A warehouse vehicle has an equipment cabinet 405 mm long and 424 mm high on its deck. A flat inner wall and a hinged door close its two sides, 173 mm apart, and this part is the shell between them. Both sides have a 165 mm radius at the upper rear corner. Two hinges screw to the front face with pairs of M4 screws, 22 mm apart, centred 53 and 328 mm above the deck and 12 mm in from the door. A snap-in mains inlet for 2 mm sheet needs a 27.4 x 31.4 mm opening in the rear face, 133 mm from the inner wall and 156 mm up. The charger inside must stay reachable through the whole door opening. 300 a year.

One strip of sheet can be front, roof and back at once, which leaves the door side completely open and needs no seams at the corners. I use 2 mm DC01, the thickness that the inlet's barbs grip.

The strip is 173 mm wide. It is laser-cut flat with all its openings, folded once at the upper front with a 2 mm inside radius, and rolled to 163 mm inside at the upper rear. That gives the 165 mm outside that door and wall ask for. Both curves run straight across the strip, so ordinary rolls and a press brake make them without tools of their own.

The hinge holes are 4.5 mm for M4 screws. The inlet's opening has 1 mm corners. The bottom stays open on the deck. The inner wall is welded along one edge, which stiffens the shell, and both are powder coated together.

CAD program (CadQuery, mm):

```python
"""Right cabinet. x runs to the rear, y to the door and z up. The origin lies on the floor under the vehicle's drive axle, so the deck is at z = 266 and the inner wall's face at y = 137."""

import cadquery as cq

HALF_WIDTH = 312
REAR_X = 126
DECK_Z = 266
SKIN, SEAM_X, TOP_Z = 2, -279, 690
TROUGH_Y = 135
CABINET_R = 165
DOOR_Y = HALF_WIDTH - SKIN
HINGE_Z = (319, 594)
HINGE_PITCH = 22
HINGE_SCREW_Y = DOOR_Y - 12
INLET_AT, INLET_CUT = (270, 422), (27.4, 31.4)  # fused appliance inlet C14 to IEC 60320
CLEAR = {3: 3.4, 4: 4.5, 5: 5.5, 6: 6.6, 8: 9, 10: 11, 12: 13.5}
SIDES = (-1, 1)

SEAM_R = 2 * SKIN  # outside radius of the front bend

shell = (
    cq.Workplane("XZ", origin=(0, DOOR_Y, 0))
    .moveTo(REAR_X, DECK_Z)
    .lineTo(REAR_X, TOP_Z - CABINET_R)
    .tangentArcPoint((REAR_X - CABINET_R, TOP_Z), relative=False)
    .lineTo(SEAM_X + SEAM_R, TOP_Z)
    .tangentArcPoint((SEAM_X, TOP_Z - SEAM_R), relative=False)
    .lineTo(SEAM_X, DECK_Z)
    .lineTo(SEAM_X + SKIN, DECK_Z)
    .lineTo(SEAM_X + SKIN, TOP_Z - SEAM_R)
    .tangentArcPoint((SEAM_X + SEAM_R, TOP_Z - SKIN), relative=False)
    .lineTo(REAR_X - CABINET_R, TOP_Z - SKIN)
    .tangentArcPoint((REAR_X - SKIN, TOP_Z - CABINET_R), relative=False)
    .lineTo(REAR_X - SKIN, DECK_Z)
    .close()
    .extrude(DOOR_Y - TROUGH_Y - SKIN)
)

hinge_holes = (
    cq.Workplane("YZ", origin=(SEAM_X, 0, 0))
    .pushPoints([(HINGE_SCREW_Y, z + up * HINGE_PITCH / 2) for z in HINGE_Z for up in SIDES])
    .circle(CLEAR[4] / 2)
    .extrude(SKIN)
)

# mains inlet on the right
inlet = (
    cq.Workplane("YZ", origin=(REAR_X - SKIN, 0, 0))
    .center(*INLET_AT)
    .rect(*INLET_CUT)
    .extrude(SKIN)
    .edges("|X")
    .fillet(1)
)

result = shell.cut(hinge_holes).cut(inlet)
```
